- Carries a motor's permanent identification and ratings, readable through the life of a robot.
- Sits on a flat pad on the painted housing. The flat is 53.7 mm across and 36.5 mm along the shaft.
- Held by two 2.4 mm blind rivets, 47 mm apart across the pad, 12.5 mm from the flat's front edge. Their heads are 5 mm across.
- No load but handling and cleaning; warm surface, some oil mist.
- Corners must not catch on gloves or cloths.
- 3,000 a year, each with its own serial number.

A printed film could lift on a warm, oily surface, so the plate is metal and riveted. Aluminium 1050-H14 doesn't rust and lies flat on the pad. At 0.5 mm it is stiff enough between two rivets and adds hardly any height.

It measures 53 × 25 mm: nearly the full width of the flat, for the most text, without riding up on the pad's rounded edges. The rivet holes are 2.6 mm, 0.2 mm over the rivets, which takes up small errors in their spacing. They leave 1.7 mm of metal to the short edges, and the 5 mm heads stay inside the outline.

The blank is laser cut, since 3,000 a year doesn't call for a punch. Corners have a 1.5 mm radius, and tumbling takes off the burr so that the edge doesn't catch.

A blank plate would carry neither ratings nor serial number, so both are laser engraved about 0.1 mm deep, in letters at least 2 mm high, within the 42 mm between the rivet heads. That leaves 0.4 mm of metal under the text. This is done after tumbling, which would wear the text, and before the plate is riveted on. The model leaves the text out, since the serial number differs on every plate.

The model, in CadQuery:

```python
"""Rating plate."""

import cadquery as cq

PLATE_L = 53
PLATE_W = 25
PLATE_T = 0.5
PLATE_R = 1.5
RIVET_PITCH = 47
PLATE_HOLE_D = 2.6

# After tumbling, the ratings and the plate's own serial number are laser engraved 0.1 deep in the upper face; the text isn't drawn
result = (
    cq.Workplane("XY")
    .box(PLATE_L, PLATE_W, PLATE_T, centered=(True, True, False))
    .edges("|Z")
    .fillet(PLATE_R)
    .faces(">Z")
    .workplane(origin=(0, 0, PLATE_T))
    .pushPoints([(-RIVET_PITCH / 2, 0), (RIVET_PITCH / 2, 0)])
    .hole(PLATE_HOLE_D)
)
```
